This gear takes the drive from the clutch of a pipe crawler to its line shaft. Distances run along the clutch shaft from the clutch's end face.

- Shaft: 9.96 mm, with a 3 mm cross hole at 5 mm.
- Mating pinion: 18 teeth, module 1, 20 degrees, teeth from 9 to 17 mm, on a parallel shaft 22.5 mm away.
- Four screw heads, 5.5 mm across and 3 mm high, stand on the clutch's face on a 26 mm circle.
- A fixed bearing plate begins at 17.5 mm.
- The case is 33 mm wide, centred on the shaft.
- Torque: up to 8.2 N m either way, at 43.5 rpm, in grease.
- 150 a year.

The centre distance settles the teeth: 2 x 22.5 / 1 - 18 = 27. At 8.2 N m the tooth force is 8.2 / 0.0135 = 607 N. Over the full 8 mm width the flanks then see 473 x √(607 / (8 x 18) x 1.67), about 1250 MPa. Soft steel would pit, so I hob the gear from 16MnCr5, case-harden it and grind the bore.

The hub goes on the clutch's side, because the cross hole is there. At 14.5 mm it passes inside the ring of screw heads with 3 mm to spare, and it stops 1 mm short of the clutch. The teeth stay 6 mm clear of the heads.

A 3 mm pin through hub and shaft carries 820 N at each of its two shear planes. A 0.8 mm fillet joins hub and toothed disc, and both ends of the bore have a 0.5 mm lead-in.

CAD program (CadQuery, mm):

```python
"""Spur gear. z = 0 lies in the middle of the teeth, 13 mm from the clutch's end face, and z runs toward the clutch."""

import math
import cadquery as cq

SIDES = (-1, 1)
LEAD_IN = 0.5


def polar(r, degrees):
    return r * math.cos(math.radians(degrees)), r * math.sin(math.radians(degrees))


AXLE_D = 10
GEAR_W = 8
GEAR_HUB_D = 14.5
PIN_D = 3
BACKLASH = 0.08
SPUR_M = 1
SPUR_Z = 27
SPUR_HUB_END, SPUR_PIN_AT, HUB_FILLET = 12, 8, 0.8


def gear_outline(plane, module, teeth, backlash, pressure_angle=20):
    """Involute teeth in the transverse plane, one tooth on +x."""
    pitch_r = module * teeth / 2
    base_r = pitch_r * math.cos(math.radians(pressure_angle))
    tip_r, root_r = pitch_r + module, pitch_r - 1.25 * module

    def involute(r):
        a = math.acos(min(base_r / r, 1))
        return math.tan(a) - a

    def half(r):
        return math.degrees(math.pi / 2 / teeth - backlash / 2 / pitch_r + involute(pitch_r) - involute(r))

    low = max(base_r, root_r + 0.3 * module)
    radii = [low + (tip_r - low) * k / 4 for k in range(5)]
    heel = half(low) + math.degrees(0.2 * module / root_r)
    step = 360 / teeth
    outline = plane
    for k in range(teeth):
        a = k * step
        rise, fall = (
            [polar(root_r, a + s * heel)] + [polar(r, a + s * half(r)) for r in radii]
            for s in SIDES
        )
        outline = (
            outline.spline(rise)
            .threePointArc(polar(tip_r, a), fall[-1])
            .spline(fall[::-1])
            .threePointArc(polar(root_r, a + step / 2), polar(root_r, a + step - heel))
        )
    return outline.close()


base = cq.Workplane("XY", origin=(0, 0, -GEAR_W / 2))

teeth = gear_outline(base, SPUR_M, SPUR_Z, BACKLASH).extrude(GEAR_W)
hub = (
    cq.Workplane("XY", origin=(0, 0, -GEAR_W / 2))
    .circle(GEAR_HUB_D / 2)
    .extrude(SPUR_HUB_END + GEAR_W / 2)
)

# the corner between the hub and the face of the teeth
corner = cq.selectors.BoxSelector(
    (-GEAR_HUB_D / 2 - 1, -GEAR_HUB_D / 2 - 1, GEAR_W / 2 - 1),
    (GEAR_HUB_D / 2 + 1, GEAR_HUB_D / 2 + 1, GEAR_W / 2 + 1),
    boundingbox=True,
)
gear = teeth.union(hub).edges(corner).fillet(HUB_FILLET)

# For the clutch shaft, with a lead-in at each end.
gear = (
    gear.faces(">Z")
    .workplane(origin=(0, 0, SPUR_HUB_END))
    .hole(AXLE_D)
    .faces("<Z or >Z")
    .edges(cq.selectors.RadiusNthSelector(0))
    .chamfer(LEAD_IN)
)

pin_hole = (
    cq.Workplane("YZ", origin=(-GEAR_HUB_D, 0, SPUR_PIN_AT))
    .circle(PIN_D / 2)
    .extrude(2 * GEAR_HUB_D)
)

result = gear.cut(pin_hole)
```
